This body carries a ball bearing insert on a flat machine frame: shaft axis 36.5 mm up, two M10 bolts in 13 x 19 mm slots at 105 mm centres. The insert's outer ring is a 52 mm sphere, 17 mm wide; its inner ring is 34 mm across and 34.1 mm long. It must go in from the rear, tilt 2 degrees and not creep.

Measured from the insert's centre, each side takes a press-fitted cover, 59.09 mm across, with its rim at 8.5 mm. A groove round the cover, 7.2 mm from its rim, takes a blade to prise it off. A 3 mm key comes in from the top at 13.8 mm in front. Grease enters by an M6 x 1 nipple and must reach two holes in the ring, 4.6 mm in front. Loads are 7.88 kN in any direction across the shaft and 1.97 kN along it, from -15 to 80 °C. We need 50,000 a year.

Grey iron grows slightly less than the steel ring when warm, so the seat keeps its grip, and it sand casts well in this hollow shape. The spherical seat is turned 0.01 mm under the ring. Two cored slots from its rear to 2 mm past its middle, 22 mm wide and 27.6 mm in radius, let the 17 mm ring in edgewise; swung square, it is trapped.

Each recess grips its cover on a 59 mm land 3 mm long, behind a 20 degree lead-in. A notch at the top of the front face clears the key and shortens the land there to 2 mm. The port stands at 45 degrees and meets a groove 2 mm wide round the seat.

The feet are hollow underneath, with about 9 mm of iron left under the bolts' washers. The sole is relieved between them, so it bears at the feet. The outline is drafted by 1.2 to 2 degrees to leave the sand.

The model, in CadQuery:

```python
"""Housing."""

import cadquery as cq
from math import cos, radians, sin, tan

LENGTH, WIDTH, AXIS_Z = 140, 40, 36.5
BOLT_PITCH, SLOT_L, SLOT_W = 105, 19, 13
ARCH_R, FLANK_LEAN, ROOT_R = 34.5, 3, 8
FACE_LEAN, KNEE_Z, KNEE_R = 7, 8, 40
FOOT_H, FOOT_R, EDGE_R, DRAFT = 14, 3, 1.5, 2
PAD_H, PAD_W, PAD_DRAFT, PAD_EDGE_R = 16, 29, 1.2, 0.6
PAD_ROOT_R, PAD_ROOT_ANGLE = 6, 70  # where the pads blend into the arch
RELIEF_W, RELIEF_H, SCALLOP_DEPTH = 50, 2.5, 5
POCKET_X, POCKET_L, POCKET_H, POCKET_R = 49.5, 28, 7, 5  # hollow under each foot, outline
POCKET_W, POCKET_TAPER = 30, 15  # it narrows outward, so that the bolt's washer bears over its walls
NOTCH_Y, NOTCH_W, NOTCH_H, NOTCH_DEPTH = 10.5, 24, 9, 5
NOTCH_SLOPE, NOTCH_R, NOTCH_EDGE_R = 35, 3, 1.2
SPHERE_D, SEAT_W, RECESS_D = 52, 17, 59
SEAT_GRIP = 0.01  # seat and ring are gauged and paired to this: the insert swings with a bar and does not creep
LAND_L, LEAD_L, MOUTH_D = 3, 1.1, 59.8  # a recess grips its cover on a short land, behind a lead-in
LOADING_W, LOADING_R, LOADING_PAST, LOADING_EDGE_R = 22, 27.6, 2, 2
GREASE_Y, GREASE_W, GREASE_D = 4.6, 2, 53.5
PORT_D = 6
PORT_ANGLE = 45
PORT_Y = SEAT_W / 2 - PORT_D  # leaves half a diameter of wall between thread and recess
PITCH_R = 19.5
SEAT_R = (SPHERE_D - SEAT_GRIP) / 2
CENTRE = (0, 0, AXIS_Z)
PORT = cq.Plane(
    origin=(0, -PORT_Y, AXIS_Z),
    xDir=(0, 1, 0),
    normal=(sin(radians(PORT_ANGLE)), 0, cos(radians(PORT_ANGLE))),
)


def housing_body():
    """The outside of the casting, drafted both ways from its parting at y = 0."""
    shoulder_x = ARCH_R * cos(radians(FLANK_LEAN))
    shoulder_z = AXIS_Z + ARCH_R * sin(radians(FLANK_LEAN))
    root_x = shoulder_x + (shoulder_z - FOOT_H) * tan(radians(FLANK_LEAN))
    top = AXIS_Z + ARCH_R

    pad_top_x = root_x - ROOT_R / tan(radians(PAD_ROOT_ANGLE))
    pad = (
        cq.Sketch()
        .polygon([
            (-LENGTH / 2, KNEE_Z), (LENGTH / 2, KNEE_Z), (LENGTH / 2, PAD_H), (root_x, PAD_H),
            (pad_top_x, PAD_H + ROOT_R), (-pad_top_x, PAD_H + ROOT_R), (-root_x, PAD_H),
            (-LENGTH / 2, PAD_H), (-LENGTH / 2, KNEE_Z),
        ])
        .vertices(cq.selectors.BoxSelector((-BOLT_PITCH / 2, PAD_H - 1, -1), (BOLT_PITCH / 2, PAD_H + 1, 1)))
        .fillet(PAD_ROOT_R)
        .reset()
    )
    # One half, rounded along the rim of its upper face, then mirrored at the parting
    half_pads = (
        cq.Workplane("XZ")
        .placeSketch(pad)
        .extrude(WIDTH / 2, taper=PAD_DRAFT)
        .intersect(cq.Workplane("XY").slot2D(BOLT_PITCH + PAD_W, PAD_W).extrude(top))
    )
    half_pads = (
        half_pads.edges()
        .filter(lambda e: FOOT_H < e.Center().z < PAD_H + ROOT_R - 1 and e.Center().y < -0.3 * PAD_W)
        .fillet(PAD_EDGE_R)
    )
    pads = half_pads.union(half_pads.mirror("XZ"))

    # Arch and feet
    outline = (
        cq.Sketch()
        .arc((-shoulder_x, shoulder_z), (0, top), (shoulder_x, shoulder_z))
        .segment((shoulder_x, shoulder_z), (root_x, FOOT_H))
        .segment((root_x, FOOT_H), (LENGTH / 2, FOOT_H))
        .segment((LENGTH / 2, FOOT_H), (LENGTH / 2, -FOOT_H))
        .segment((LENGTH / 2, -FOOT_H), (-LENGTH / 2, -FOOT_H))
        .segment((-LENGTH / 2, -FOOT_H), (-LENGTH / 2, FOOT_H))
        .segment((-LENGTH / 2, FOOT_H), (-root_x, FOOT_H))
        .segment((-root_x, FOOT_H), (-shoulder_x, shoulder_z))
        .assemble()
        .vertices(cq.selectors.BoxSelector((-BOLT_PITCH / 2, FOOT_H - 1, -1), (BOLT_PITCH / 2, FOOT_H + 1, 1)))
        .fillet(ROOT_R)
        .reset()
        .vertices("<X or >X")
        .fillet(FOOT_R)
        .reset()
    )
    body = cq.Workplane("XZ").placeSketch(outline).extrude(WIDTH / 2 + 1, both=True, taper=DRAFT)

    # The faces lean in toward the top
    side_top_y = WIDTH / 2 - top * tan(radians(FACE_LEAN))
    side = (
        cq.Workplane("YZ", origin=(-LENGTH, 0, 0))
        .polyline([
            (-WIDTH / 2, 0), (WIDTH / 2, 0), (WIDTH / 2, KNEE_Z), (side_top_y, KNEE_Z + top),
            (-side_top_y, KNEE_Z + top), (-WIDTH / 2, KNEE_Z),
        ])
        .close()
        .extrude(2 * LENGTH)
        .edges(cq.selectors.BoxSelector((-1, -WIDTH, KNEE_Z - 1), (1, WIDTH, KNEE_Z + 1)))
        .fillet(KNEE_R)
    )
    body = body.intersect(side)
    body = (
        body.edges()
        .filter(lambda e: e.Center().z > 1 and min(abs(v.Y) for v in e.Vertices()) > 1
                and e.BoundingBox().xlen < BOLT_PITCH)
        .fillet(EDGE_R)
    )

    # Notch that gives room to the set screws' key
    notch_back_x = NOTCH_W / 2 - NOTCH_DEPTH / tan(radians(NOTCH_SLOPE))
    notch = (
        cq.Workplane("XY", origin=(0, 0, top - NOTCH_H))
        .polyline([
            (-NOTCH_W / 2, -NOTCH_Y - NOTCH_DEPTH), (NOTCH_W / 2, -NOTCH_Y - NOTCH_DEPTH),
            (notch_back_x, -NOTCH_Y), (-notch_back_x, -NOTCH_Y),
        ])
        .close()
        .extrude(NOTCH_H)
        .edges("|Z and >Y")
        .fillet(NOTCH_R)
    )
    body = (
        body.cut(notch)
        .edges("not |Z")
        .edges(cq.selectors.BoxSelector(
            (-NOTCH_W / 2, -WIDTH / 2, top - NOTCH_H + 1), (NOTCH_W / 2, -NOTCH_Y + 1, top + 1)))
        .fillet(NOTCH_EDGE_R)
    )

    # Between the feet both faces are scalloped, which lets the covers' grooves drain
    scallop = (
        cq.Workplane("XY")
        .moveTo(-RELIEF_W / 2, -WIDTH / 2)
        .threePointArc((0, -WIDTH / 2 + SCALLOP_DEPTH), (RELIEF_W / 2, -WIDTH / 2))
        .close()
        .extrude(AXIS_Z)
    )
    body = body.cut(scallop).cut(scallop.mirror("XZ"))

    # Relief in the sole
    relief = (
        cq.Workplane("XZ")
        .placeSketch(cq.Sketch().rect(RELIEF_W, 2 * RELIEF_H).vertices().fillet(EDGE_R).reset())
        .extrude(WIDTH / 2 + 1, both=True, taper=-DRAFT)
    )
    return body.cut(relief).union(pads)


def foot_pockets():
    """The cored hollows under the feet; their sloping walls lead the bolts' clamp force down into the sole."""
    inner_x, outer_x = POCKET_X - POCKET_L / 2, POCKET_X + POCKET_L / 2
    outer_y = POCKET_W / 2 - POCKET_L * tan(radians(POCKET_TAPER))
    mouth = (
        cq.Sketch()
        .polygon([
            (inner_x, -POCKET_W / 2), (outer_x, -outer_y), (outer_x, outer_y),
            (inner_x, POCKET_W / 2), (inner_x, -POCKET_W / 2),
        ])
        .vertices()
        .fillet(POCKET_R)
        .reset()
    )
    roof = cq.Sketch().rect(SLOT_L + 1, SLOT_W + 1).vertices().fillet(POCKET_R).reset()
    pocket = (
        cq.Workplane("XY")
        .placeSketch(mouth, roof.moved(cq.Location((BOLT_PITCH / 2, 0, POCKET_H))))
        .loft()
    )
    return pocket.union(pocket.mirror("YZ"))


def loading_slots():
    """Two cored slots in the rear of the seat, which let the insert in edgewise."""
    depth = SEAT_W + LOADING_PAST
    outline = (
        cq.Sketch()
        .circle(LOADING_R)
        .rect(LOADING_W, RECESS_D, mode="i")
        .vertices()
        .fillet(LOADING_EDGE_R + 0.2)
        .reset()
    )
    return (
        cq.Workplane("ZX", origin=(0, -LOADING_PAST, AXIS_Z))
        .placeSketch(outline)
        .extrude(depth, taper=-DRAFT)
        .faces("<Y")
        .edges()
        .fillet(LOADING_EDGE_R)
    )


housing = housing_body().cut(foot_pockets()).cut(loading_slots())

# Cover recesses, spherical seat and grease groove
floor, land = SEAT_W / 2, SEAT_W / 2 + LAND_L
recess = (
    cq.Workplane("XY", origin=CENTRE)
    .polyline([
        (0, floor), (RECESS_D / 2, floor), (RECESS_D / 2, land), (MOUTH_D / 2, land + LEAD_L),
        (MOUTH_D / 2, WIDTH), (0, WIDTH),
    ])
    .close()
    .revolve(360, (0, 0, 0), (0, 1, 0))
)
seat = cq.Workplane("XZ", origin=CENTRE).sphere(SEAT_R)
groove = (
    cq.Workplane("XZ", origin=(0, -GREASE_Y, AXIS_Z))
    .circle(GREASE_D / 2)
    .extrude(GREASE_W / 2, both=True)
)
housing = housing.cut(recess).cut(recess.mirror("XZ")).cut(seat).cut(groove)

# Bolt slots
bolt_slots = cq.Workplane("XY").rarray(BOLT_PITCH, 1, 2, 1).slot2D(SLOT_L, SLOT_W).extrude(PAD_H + 1)
housing = housing.cut(bolt_slots)

# Grease port
port = cq.Workplane(PORT).workplane(offset=PITCH_R).circle(PORT_D / 2).extrude(ARCH_R)
housing = housing.cut(port)

result = housing
```
